- An emergency stop button has to sit on a truck's 10 mm thick steel guard post; its maker wants a thin panel.
- Datum: the button's axis.
- The button needs a 22.3 mm panel hole (IEC 60947-5-1). Its collar is 32 mm across in front; the ring nut behind is 27 mm across flats.
- The post has a 44 mm hole on the same axis, so that the nut passes. Its outer face is curved to a radius of 1,100 mm, about an upright axis.
- The post's nearest edge is 45 mm to one side.
- Load: a hard slap of the hand, 300 N.
- Indoors, painted with the post; 200 a year.

I bridge the post's hole with a small flat plate and weld it on the outside. S235 of 3 mm gives the button its thin panel. The slap is no problem: from the 32 mm collar to the 44 mm hole is a 6 mm lever, so 300 N spread round the collar bends the plate to about 12 MPa.

The plate is 56 mm wide and 64 mm high, overlapping the hole by 6 mm at the sides and 10 mm above and below. It stays flat: on a 1,100 mm radius its side edges stand off by only 0.36 mm, which the weld fills. It ends 17 mm short of the post's edge. The corners have 8 mm radii, as hands come here in a hurry. Outline and hole are one laser cut.

The model, in build123d:

```python
"""Button plate. A panel thin enough for the rear stop button, over a hole in the post that clears its nut."""

import math
from build123d import *

BUTTON_PLATE_T = 3
UP = (0, 0, 1)
CUT = Mode.SUBTRACT


def outline(*points, mode=Mode.ADD):
    """A face through corners (u, v) or (u, v, radius)."""
    ends = []
    for before, corner, after in zip(points[-1:] + points[:-1], points, points[1:] + points[:1]):
        here = Vector(corner[:2])
        if len(corner) < 3 or not corner[2]:
            ends.append([here])
            continue
        back, ahead = (Vector(before[:2]) - here).normalized(), (Vector(after[:2]) - here).normalized()
        half = math.acos(back.dot(ahead)) / 2
        leg, rise = corner[2] / math.tan(half), corner[2] / math.sin(half) - corner[2]
        ends.append([here + back * leg, here + (back + ahead).normalized() * rise, here + ahead * leg])
    edges = []
    for this, following in zip(ends, ends[1:] + ends[:1]):
        edges += [Edge.make_three_point_arc(*this)] if len(this) > 1 else []
        edges += [Edge.make_line(this[-1], following[0])] if (this[-1] - following[0]).length > 1e-6 else []
    add(Face(Wire(edges)), mode=mode)


def rect(u0, u1, v0, v1, r=0, mode=Mode.ADD):
    outline((u0, v0, r), (u1, v0, r), (u1, v1, r), (u0, v1, r), mode=mode)


def block(x0, x1, y0, y1, z0, z1, r=0, mode=Mode.ADD):
    """A box, its upright edges rounded by r."""
    with BuildSketch(Plane.XY.offset(z0)) as plan:
        rect(x0, x1, y0, y1, r)
    extrude(plan.sketch, amount=z1 - z0, dir=UP, mode=mode)


def boss(d, z0, z1, *places, mode=Mode.ADD):
    """A round from z0 to z1 along the z of each place."""
    with Locations(*(places or [(0, 0)])), Locations((0, 0, (z0 + z1) / 2)):
        Cylinder(d / 2, z1 - z0, mode=mode)


def bore(d, z0, z1, *places):
    boss(d, z0, z1, *places, mode=CUT)


with BuildPart() as part:
    block(-28, 28, -32, 32, 0, BUTTON_PLATE_T, 8)
    bore(22.3, 0, BUTTON_PLATE_T)  # IEC 60947-5-1 panel hole

result = part.part
```
